Lower half of a griddle's plug-in heat control.
- Datum: centre of the nose face; x away from the plate, z = 0 where the halves meet.
- Upper half: outline 109 x 50 mm; bores for 2.9 mm screws at (71.5, ±14), (33, 18.5), (94.5, 11).
- Socket in the plate's handle: 50.9 x 19.9 mm at its floor.
- On z = 0: 8 mm probe at y = 0; 4 mm live pins at y = ±11.5 entering sprung sockets, 6.5 x 11.8 mm, up to x = 20.6. Creepage from sockets to probe: 7 mm.
- Steel support, underside at z = -2.2, with holes at (71.5, ±14) and a 4.3 mm hole at (59, 0), where the knob is pressed on. The thermostat's frame lies above it, underside at z = 2.2.
- Lever: 8.3 mm bore at (52, -32), from z = -5.5 to 4; 55 N. It drives a 3 mm rod at y = -18.
- Lamp: 13 x 6 mm at (86, -13), base at z = 2.2.
- Cord grommet: 11.8 mm neck at the rear.
- Cord splices: two, 4.5 mm round, from x = 83 to 95 at y = 0, z = ±2.25. From the lower one a 2.1 mm neutral link runs to the socket at y = 11.5, passing along y = 7 at z = -6.2 from x = 76 to 64.
- Hot probe; 60,000 yearly.

This half carries live sockets beside a hot probe, so it is phenolic, which insulates and keeps its shape. It is compression moulded, with a 2 mm floor and 3 mm sides, up to 4.7 mm where they carry the lip. Phenolic is too brittle for snaps, so four screws close the case from below, their heads sunk.

Barriers between the probe and each socket rise 5.9 mm above the joint into the upper half. Further ones stand beside the sockets' tails. Over their tops the surface path is about 7 mm. The barriers stop 0.2 mm short of the upper half's nose wall, and unsealed, the path through that gap is only about 5 mm, 2 mm too short. So before the case is closed, the gap and the nose's joint between the probe's bore and the pin mouths are filled with silicone rated for 250 °C, of a low-volatile, neutral-cure grade, as vapour from common ones fouls the thermostat's contacts. It is laid on this half, across the joint and up the full height of the barriers' front ends, in a thin bead that stays clear of the sockets. That closes the short way and leaves the 7 mm over the tops. Pockets hold the sockets against the push of plugging in.

An ear beside the case carries an 8 mm post for the lever. At 55 N, 5.5 mm up, its root sees about 6 MPa.

Bosses bear the support at its wings. A post under (59, 0) locates it by a 4 mm tip, which reaches up through it and backs the thermostat while the knob is pressed on. A walled nest holds the lamp, and the rear opening is 11 mm, so it squeezes the grommet's neck. A 1.5 mm lip inside the joint aligns the halves.

CAD program (FreeCAD, mm):

```python
"""Lower case."""

import math

import FreeCAD as App
import Part
from FreeCAD import Vector

DRAFT = 1
SIDES = (-1, 1)
PIN_D = 4
PIN_Y = 11.5
CASE_L, CASE_W, CASE_H, CASE_FLOOR, CASE_SIDE, NOSE_L = 109, 50, 9.5, 2, 3, 23
KNOB_X = 59
SUPPORT_T = 0.8
FRAME_GAP = 0.8
BACKSTOP_D = 4
PROBE_D = 7
SLEEVE_WALL = 0.5
FLAT_T = 0.4 * PROBE_D
SLEEVE_D = PROBE_D + 2 * SLEEVE_WALL
WING_SCREWS, NOSE_SCREW, CORD_SCREW, CASE_SCREW_Z, BOSS_D = [(71.5, -14), (71.5, 14)], (33, 18.5), (94.5, 11), -6, 9
CASE_SCREWS = [*WING_SCREWS, NOSE_SCREW, CORD_SCREW]
LIP_H, LIP_T, NOSE_WALL = 1.5, 1.5, 2
CLIP_H = 6.5
CLIP_X = 20
TAIL_W = 2.8
TAIL_L = 7.5
BACKING_T = 0.6
BACKING_W = 11.8
POCKET_Y, POCKET_Z = CLIP_H / 2 + 0.25, BACKING_W / 2 + 0.2
LEVER_AT = (52, -32)
LEVER_TOP = 6
POST_D = 8
EAR_Z = -5.5
FINGER_L, FINGER_W, FINGER_H, FINGER_ANGLE = 16.5, 5, 6, -22
EJECTOR_Y = -18
EJECTOR_D = 3
LAMP_AT = (86, -13)
LAMP_L = 13
LAMP_W = 6
LAMP_Z = 2.2
SPLICE_X = 83
SPLICE_L = 12
SPLICE_D = 4.5
GUARD_NECK = 11
UP = Vector(0, 0, 1)


def drafted(corners, z0, z1, draft=DRAFT):
    """A prism that has this plan at z0 and narrows toward z1."""
    inset = abs(z1 - z0) * math.tan(math.radians(draft))
    return Part.makeLoft([outline(corners, z0), outline(corners, z1, inset)], True, True)


def outline(corners, z, inset=0):
    """A plan through corners (x, y) or (x, y, radius), listed counterclockwise."""
    points = [Vector(c[0], c[1], z) for c in corners]
    bends = []
    for i, corner in enumerate(corners):
        along = (points[i] - points[i - 1]).normalize()
        onward = (points[(i + 1) % len(points)] - points[i]).normalize()
        turn = along.getAngle(onward)
        inward = (onward - along) * (1 / math.sin(turn))
        vertex = points[i] + inward * inset
        if len(corner) == 3 and corner[2]:
            radius = corner[2] - inset
            reach = radius * math.tan(turn / 2)
            angle = math.degrees(math.atan2(-along.x, along.y))
            arc = Part.makeCircle(radius, vertex + inward * radius, UP, angle, angle + math.degrees(turn))
            bends.append((vertex - along * reach, [arc], vertex + onward * reach))
        else:
            bends.append((vertex, [], vertex))
    edges = []
    for i, (start, arcs, _) in enumerate(bends):
        edges += [Part.makeLine(bends[i - 1][2], start), *arcs]
    return Part.Wire(edges)


def pad(x0, x1, y0, y1, z0, z1, r=0, draft=DRAFT):
    """A drafted block or pocket; peg and oblong are its round and slot-shaped kin."""
    return drafted([(x0, y0, r), (x1, y0, r), (x1, y1, r), (x0, y1, r)], z0, z1, draft)


def peg(x, y, d, z0, z1, draft=DRAFT):
    height = abs(z1 - z0)
    end_r = d / 2 - height * math.tan(math.radians(draft))
    return Part.makeCone(d / 2, end_r, height, Vector(x, y, z0), Vector(0, 0, z1 - z0))


def oblong(x, y, length, width, angle, z0, z1, draft=DRAFT):
    end_r = width / 2 - abs(z1 - z0) * math.tan(math.radians(draft))
    reach = (length - width) / 2
    sections = []
    for z, r in ((z0, width / 2), (z1, end_r)):
        sections.append(Part.Wire([
            Part.makeCircle(r, Vector(reach, 0, z), UP, -90, 90),
            Part.makeLine(Vector(reach, r, z), Vector(-reach, r, z)),
            Part.makeCircle(r, Vector(-reach, 0, z), UP, 90, 270),
            Part.makeLine(Vector(-reach, -r, z), Vector(reach, -r, z)),
        ]))
    slot = Part.makeLoft(sections, True, True)
    slot.rotate(Vector(0, 0, 0), UP, angle)
    slot.translate(Vector(x, y, 0))
    return slot


def rod(d, x0, x1, y=0):
    return Part.makeCylinder(d / 2, x1 - x0, Vector(x0, y, 0), Vector(1, 0, 0))


def case_plan(inset=0, start=0):
    x, y, r = CASE_L - inset, CASE_W / 2 - inset, 20 - inset
    return [(start, -y, max(4 - inset, 0)), (x, -y, r), (x, y, r), (start, y, max(4 - inset, 0))]


def case_envelope():
    """The outside of the lower half of the control."""
    shape = drafted(case_plan(), 0, -CASE_H, 2)
    bottom_edges = [e for e in shape.Edges if e.BoundBox.ZMax < -CASE_H + 0.01]
    shape = shape.makeFillet(3.5, bottom_edges)
    return shape.fuse(drafted(ear_plan(), EAR_Z, -CASE_H, 2))


def ear_plan():
    x, y = LEVER_AT
    return [(x - 11, -21), (x - 8, y - 7, 6), (x + 9, y - 7, 7), (x + 16, -21)]


def case_half():
    inside = CASE_FLOOR - CASE_H
    half = (
        case_envelope()
        .cut(drafted(case_plan(CASE_SIDE, NOSE_L), 0, inside))
        .cut(rod(SLEEVE_D + 0.4, -1, NOSE_L + 1))
    )
    for y in (-PIN_Y, PIN_Y):  # pin mouth, socket pocket and way for the tails
        half = half.cut(rod(PIN_D + 0.8, -1, CLIP_X, y)).cut(rod(TAIL_W + 1, CLIP_X, NOSE_L + 1, y))
        half = half.cut(pad(NOSE_WALL, CLIP_X + BACKING_T + 0.3, y - POCKET_Y, y + POCKET_Y, 0, -POCKET_Z))
    half = half.cut(rod(EJECTOR_D + 0.4, -1, NOSE_L + 1, EJECTOR_Y))
    half = half.cut(rod(GUARD_NECK, CASE_L - CASE_SIDE - 1, CASE_L + 1))
    # slot for the lever's finger; its rear side is the rest stop
    finger_plan = Part.makePolygon([
        Vector(FINGER_W / 2, 0, 0),
        Vector(FINGER_W / 2, FINGER_L, 0),
        Vector(-FINGER_W - 5, FINGER_L, 0),
        Vector(-FINGER_W + 1.5, 0, 0),
        Vector(FINGER_W / 2, 0, 0),
    ])
    finger_slot = Part.Face(finger_plan).extrude(Vector(0, 0, -(FINGER_H / 2 + 0.3)))
    finger_slot.rotate(Vector(0, 0, 0), UP, FINGER_ANGLE)
    finger_slot.translate(Vector(*LEVER_AT, 0))
    half = half.cut(finger_slot)
    half = half.cut(pad(66, 92, -CASE_W, 1.2 - CASE_W / 2, 0, -6.4))  # recess for the squeezed lever
    for x, y in WING_SCREWS:
        half = half.fuse(peg(x, y, BOSS_D, inside, -FLAT_T / 2 - SUPPORT_T))
    x, y = NOSE_SCREW
    half = half.fuse(peg(*CORD_SCREW, BOSS_D, inside, 0))
    half = half.fuse(pad(NOSE_L - 1, x + BOSS_D / 2, y - BOSS_D / 2, CASE_W / 2 - 2, inside, 0, 1))
    for x in (SPLICE_X + 3, SPLICE_X + SPLICE_L - 3):  # cradles for the cord's splices
        half = half.fuse(pad(x - 1, x + 1, -4.8, 4.8, inside, 0))
    return half.cut(pad(SPLICE_X, SPLICE_X + SPLICE_L, -SPLICE_D / 2 - 0.1, SPLICE_D / 2 + 0.1, 0, -SPLICE_D))


def case_lip():
    """Stands inside the upper half's wall: it locates the halves and closes their seam."""
    floor = CASE_FLOOR - CASE_H
    lip = (
        drafted(case_plan(CASE_SIDE - 0.5), 0, floor)
        .fuse(drafted(case_plan(CASE_SIDE + 0.15), 0, LIP_H))
        .cut(drafted(case_plan(CASE_SIDE + 0.15 + LIP_T, -5), LIP_H, floor))
    )
    gaps = [(-9, NOSE_SCREW[0] + BOSS_D, 0, CASE_W), (-9, LEVER_AT[0] + 11, -CASE_W, 1), (0, CASE_L + 9, -10, 10)]  # at the nose, the lever and the cord
    for gap in gaps:
        lip = lip.cut(pad(*gap, LIP_H, floor))
    return lip


WING_X, WING_Y = WING_SCREWS[1]

floor, under_support, (x, y) = CASE_FLOOR - CASE_H, -FLAT_T / 2 - SUPPORT_T, LAMP_AT
case = case_half().fuse(case_lip()).fuse(peg(*LEVER_AT, POST_D, EAR_Z, LEVER_TOP - 2.5, 0.5))
for s in SIDES:  # barriers between the probe and the live sockets and their tails: 7 mm of creepage over their tops; silicone seals their front ends, round which it would be only 5 mm
    case = case.fuse(pad(NOSE_WALL + 0.2, NOSE_L, *sorted((s * (SLEEVE_D / 2 + 0.2), s * (PIN_Y - POCKET_Y))), 0, POCKET_Z - 0.2))
    case = case.fuse(oblong(CLIP_X + TAIL_L - 0.5, s * (PIN_Y - 4), 12.5, 2.2, s * 14, floor, POCKET_Z - 0.2))
# A post locates the support and backs the thermostat while the knob is pressed on; a rib keeps the neutral link in its channel
case = case.fuse(peg(KNOB_X, 0, 2 * BACKSTOP_D, floor, under_support))
case = case.fuse(peg(KNOB_X, 0, BACKSTOP_D, under_support, FLAT_T / 2 + FRAME_GAP))
case = case.fuse(pad(WING_X - 5, WING_X + 5, 2.5, 4.5, floor, under_support))


def lamp_pad(grow, z0, z1):
    return pad(x - LAMP_L / 2 - grow, x + LAMP_L / 2 + grow, y - LAMP_W / 2 - grow, y + LAMP_W / 2 + grow, z0, z1, 1)


# the lamp's nest
case = (
    case.fuse(lamp_pad(1.8, floor, LAMP_Z + 1.5))
    .cut(lamp_pad(0.15, LAMP_Z + 1.5, LAMP_Z))
    .cut(lamp_pad(-1, LAMP_Z, floor))
)
for screw_x, screw_y in CASE_SCREWS:
    case = case.cut(peg(screw_x, screw_y, 6.2, -CASE_H, CASE_SCREW_Z)).cut(peg(screw_x, screw_y, 3.3, CASE_SCREW_Z, 0))

result = case.removeSplitter()
Part.show(result)
```
